Four people carry a 100 kg bench instrument by two grips under its base, two people to a side, each lifting 250 N with bare hands. Design that grip. It lies against a flat steel pan, 2 mm thick and 40 mm above the bench. Over the pan run two cross bars, 15 mm thick, with M6 threads. Taking the front thread as datum, the second is 606 mm behind it. Each foot's stem stands 26 mm outboard of a thread and 8 mm ahead of it, with a nut 18 mm across flats against the pan. Fingers must get under the grip while the machine stands on the bench. 240 are needed a year.

Hands push the grip up against the cross bars, so it works as a beam 606 mm long between them. I take round-edged aluminium bar, 25 x 15 mm, sawn to 626 mm, which leaves 10 mm beyond each screw. With both people at the middle, 500 x 606 / 4 = 75,800 N mm. Over a section modulus of about 820 mm³ that is 92 MPa, roughly half of what 6063-T6 yields at.

The 5 mm edge radius comes with the bar and spares the fingers. At 15 mm deep the bar leaves 25 mm above the bench for them. At 25 mm wide it passes the foot nuts with about 3 mm to spare.

Two M6 holes are countersunk from below, so no screw head meets a hand. Sawing, drilling and countersinking make the shape, but the saw leaves sharp edges at the ends that can cut a bare hand. I chamfer those edges by 0.5 mm all round.

The part in CadQuery (millimetres):

```python
"""Lifting rail, the right one, as it lies under the machine.

The origin is on the bench, at the middle of the machine's front; x runs right, y to the rear, z up.
The front thread's axis is at x = 426, y = 42, and the pan's underside at z = 40.
"""

import cadquery as cq

SCREW_D = 6
CLEARANCE = 6.6
SUNK_HEAD = 2.24  # head diameter over d

PAN_Z = 40
FOOT_YS = (34, 640)
GRIP, GRIP_R, GRIP_X, GRIP_OFF, GRIP_END = (25, 15), 5, 426, 8, 10  # its screws: off the bars' middles, and from its ends
GRIP_BREAK = 0.5  # on the edges of its sawn ends, which bare hands meet

ys = [y + GRIP_OFF for y in FOOT_YS]
pitch = ys[1] - ys[0]

# round-edged bar, drawn on the right side
rail = (
    cq.Workplane("XY", origin=(GRIP_X, ys[0] - GRIP_END, PAN_Z - GRIP[1]))
    .box(GRIP[0], pitch + 2 * GRIP_END, GRIP[1], centered=(True, False, False))
    .edges("|Y")
    .fillet(GRIP_R)
    .faces("<Y or >Y")
    .edges()
    .chamfer(GRIP_BREAK)
)

# Clearance holes for the screws, with their countersinks underneath
rail = (
    rail.faces("<Z")
    .workplane(centerOption="CenterOfBoundBox")
    .rarray(1, pitch, 1, 2)
    .cskHole(CLEARANCE, SUNK_HEAD * SCREW_D, 90)
)

result = rail
```
